The crossbar of an indoor gantry frame is a rectangular hollow section, 80 mm wide, 160 high and 4 thick, with outer corners of 8 mm radius. It lies level, and both of its ends are open. We need the piece that closes an end: it keeps out dirt and covers the sawn edge, and it is welded on all round. It carries no load. Once both ends are shut, the bar has no other opening, yet it will still be heated by welding and painting. It may stand out by up to 10 mm. We use 24 a year.

With no load to carry, the weld decides the shape. The cap is laser-cut from 4 mm S235, the same thickness as the tube's wall, so both edges take the heat alike.

It lies on the sawn end instead of inside it, so the tube's inner size and seam don't matter. I make it 78 x 158 mm, 1 mm smaller all round than the tube, with 7 mm corners that follow the tube's 8. It still covers 3 mm of the 4 mm wall, and the small step gives the weld a corner to lie in.

A sealed bar would trap air that expands under the torch, so each cap has a 6 mm hole. It sits on the centre line, 60 mm below the middle, where it is least seen.

The model, in CadQuery:

```python
"""Crossbar cap."""

import cadquery as cq

CROSSBAR = (80, 160)
CROSSBAR_WALL = 4


def pierce(plate, d, points):
    """Round holes through the plate in hand."""
    return plate.faces(">Z").workplane(origin=(0, 0, 0)).pushPoints(points).hole(d)


w = CROSSBAR[0] - 2
h = CROSSBAR[1] - 2
t = CROSSBAR_WALL
holes = [(6, [(0, -60)])]
radius = 7

result = cq.Workplane("XY").rect(w, h).extrude(t).edges("|Z").fillet(radius)
for d, points in holes:
    result = pierce(result, d, points)
```
